- Axle of one roller in a three-roller pump rotor: 6,000 a year.
- Datum: the roller's middle; everything is the same on both sides.
- Two 696 ball bearings, bore 6 mm, inner ring 8.9 mm outside, lie from 11.5 to 16.5 mm. They are pressed into the roller, the second one after the pin is in.
- Two steel flanges, 3.04 mm thick, have their inner faces at 17.1 mm and 5 mm holes for the pin. They carry it and turn with it. The roller must not touch them.
- The housing wall stands at 23 mm.
- Load across the roller: 156 N, from an estimated 145 N of tube squeeze and 1.5 N m / 26 mm = 58 N at right angles to it.
- The rotor runs at up to 600 rpm. A split tube can wet it with buffer or ethanol.

Buffer can reach the pin, so it is turned from stainless 303 and passivated. It is symmetrical and can't be fitted the wrong way round.

A collar 22.9 mm long stands between the bearings, which are 23 mm apart. It places the roller endwise with 0.1 mm of float, and so keeps it off the flanges without loose spacers. Its 7.94 mm diameter stays within the 8.9 mm inner rings, so it never rubs on a shield or an outer ring.

The bearing seats are 5.99 mm, a slip fit, because the bearings are already held by the roller. The ends are 5.02 mm and are pressed into the 5 mm flange holes. Their shoulders are 34.1 mm apart, just inside the flanges.

With 78 N on each bearing, 4.6 mm from the flange's middle, the seat bends to 78 x 4.6 / 21 = 17 MPa. At 43 mm overall, the chamfered tips pass right through the flanges and stay 1.5 mm from the housing.

CAD program (build123d, mm):

```python
"""Roller pin. The bearings slip onto it, one each side of the collar; its ends are pressed into the flanges."""

from build123d import *

ROLLER_L = 33
ROLLER_BEARING = (6, 8.9, 15, 5)
END_FLOAT = 0.1
BEARING_FIT = 0.01
PIN_FIT = 0.02
FLANGE_Z = ROLLER_L / 2 + 0.6
PIN_D, PIN_L, PIN_SPAN, COLLAR_D, COLLAR_L = 5, 43, 2 * FLANGE_Z - END_FLOAT, 7.94, ROLLER_L - 2 * ROLLER_BEARING[3] - END_FLOAT

with BuildPart() as pin:
    Cylinder((PIN_D + PIN_FIT) / 2, PIN_L)
    chamfer(pin.edges().filter_by(GeomType.CIRCLE), 0.5)
    Cylinder((ROLLER_BEARING[0] - BEARING_FIT) / 2, PIN_SPAN)
    Cylinder(COLLAR_D / 2, COLLAR_L)

result = pin.part
```
